In a 3 t plate clamp this rocker turns the hoist's upward pull into a push that shuts the cam. From its 20.8 mm pivot pin, with the jaws shut, the shackle's 17.8 mm rivet is at (46, 15) and the rivet of the two connecting links, also 17.8 mm, at (-18, -38); fork and links leave 17.2 mm between them, the body's bosses are 41 mm apart and its walls hold the pin over 8 mm each, and the worst lift puts 52 kN on the shackle's rivet, 60 kN on the links' and 105 kN on the pin. It turns 53° to open, bears the folded shackle on its top edge 24 mm above the pin's centre, carries a spring whose coils shrink to 37.9 mm inside and whose loop pushes up at (36, -10), and must stop the links (15 mm wide bars, 8.6 to 18 mm from the middle plane, pointing 64° below the x axis) if the pad is missing; 5,000 a year, outdoors.

Three bores in one 16 mm thick plate do the work, with 0.6 mm of play to fork and links on each side. The arm to the shackle is about 41 mm deep near the hub, where 52 kN at 26 mm bends it at about 300 MPa. That suits 42CrMo4 at about 39 HRC.

At the pivot the plate grows into a hub 40 mm wide. It spreads the load along the pin: with a bore only 16 mm wide the pin would bend at about 1,220 MPa, and with the hub it is 860 MPa. The hub's 35 mm diameter also guides the spring and still clears the wound coils.

Two lugs on the tail, 15 mm from the middle plane, lie in the path of the links. They stop them a little past the shut position when there is no pad.

Plate, hub and lugs come from one drop forging with draft. Only the hub's ends and the bores are machined, then it is hardened and painted.

CAD program (CadQuery, mm):

```python
"""Radius link."""

from math import asin, atan2, cos, degrees, radians, sin, tan
import cadquery as cq


def polar(radius, angle):
    return cq.Vector(radius * cos(radians(angle)), radius * sin(radians(angle)))


def about(centre, radius):
    return centre.x, centre.y, radius


SHACKLE_ARM, LINK_ARM = cq.Vector(46, 15), cq.Vector(-18, -38)  # the radius link's rivets, from the pivot pin
PIN_BORE = 21
RIVET_BORE = 18
CORE = 8
HUB_FACE = 20
DRAFT = 7
DEEP_DRAFT = 5
EDGE = 2
SMALL_EDGE = 1.5
STOCK = 1
REST = 9  # how far above the shackle's rivet the folded shackle lies on the radius link
RADIUS_LINK = [(1, 1, 23), about(LINK_ARM, 15), (-25, -55, 6), about(LINK_ARM, 17), (47, -47, -40),
               about(SHACKLE_ARM, 16), (13, SHACKLE_ARM.y + REST + 30, -30)]
LUG, LUG_D, LUG_FACE, LUG_EDGE = (-29, -60), 19, 15, 3  # stops the links when the pad is out
HUB_D = 35  # the arbor of the spring's coils


def belt(circles, level=0):
    """A wire of arcs of the circles and the tangents between them."""
    runs = []
    for (x0, y0, r0), (x1, y1, r1) in zip(circles, circles[1:] + circles[:1]):
        step = cq.Vector(x1 - x0, y1 - y0)
        out = degrees(atan2(step.y, step.x) + asin((r0 - r1) / step.Length)) - 90
        runs.append((cq.Vector(x0, y0) + polar(r0, out), cq.Vector(x1, y1) + polar(r1, out)))
    start = runs[0][0]
    sketch = cq.Workplane("XY", origin=(0, 0, level)).moveTo(start.x, start.y)
    for (_, b), (c, _) in zip(runs, runs[1:] + runs[:1]):
        sketch = sketch.lineTo(b.x, b.y).tangentArcPoint((c.x, c.y), relative=False)
    return sketch.close().val()


def drafted_belt(circles, height, angle):
    """The belt raised from the parting plane, with draft."""
    inset = height * tan(radians(angle))
    top = [(x, y, r - inset) for x, y, r in circles]
    return cq.Workplane(obj=cq.Solid.makeLoft([belt(circles), belt(top, height)], True))


def boss(centre, diameter, low, high, angle, edge):
    """A round boss from low to high, with draft and a rounded top edge."""
    height = high - low
    cone = cq.Solid.makeCone(diameter / 2, diameter / 2 - height * tan(radians(angle)), height,
                             cq.Vector(*centre, low))
    return cq.Workplane(obj=cone).faces(">Z").edges().fillet(edge)


def forged_radius_link():
    # what one die forms: a plate with raised bosses, trimmed to the outline and rounded
    half = (
        cq.Workplane("XY")
        .box(600, 600, CORE, centered=(True, True, False))
        .union(boss(LUG, LUG_D, CORE, LUG_FACE, DRAFT, LUG_EDGE))
        .union(boss((0, 0), HUB_D, CORE, HUB_FACE + STOCK, DEEP_DRAFT, EDGE))
        .edges("%CIRCLE")
        .filter(lambda e: abs(e.Center().z - CORE) < 0.01)
        .fillet(EDGE)
        .intersect(drafted_belt(RADIUS_LINK, HUB_FACE + STOCK + 1, DRAFT))
    )
    half = (
        half.faces()
        .filter(lambda f: f.BoundingBox().zmin < 0.01)
        .edges()
        .filter(lambda e: e.BoundingBox().zmin > 0.01)
        .fillet(SMALL_EDGE)
    )
    return half.mirror("XY", union=True)


bores = (
    cq.Workplane("XY")
    .circle(PIN_BORE / 2)
    .pushPoints([(SHACKLE_ARM.x, SHACKLE_ARM.y), (LINK_ARM.x, LINK_ARM.y)])
    .circle(RIVET_BORE / 2)
    .extrude(HUB_FACE + STOCK, both=True)
)

result = (
    forged_radius_link()
    .intersect(cq.Workplane("XY").box(600, 600, 2 * HUB_FACE))  # both ends of the hub are milled
    .cut(bores)
)
```
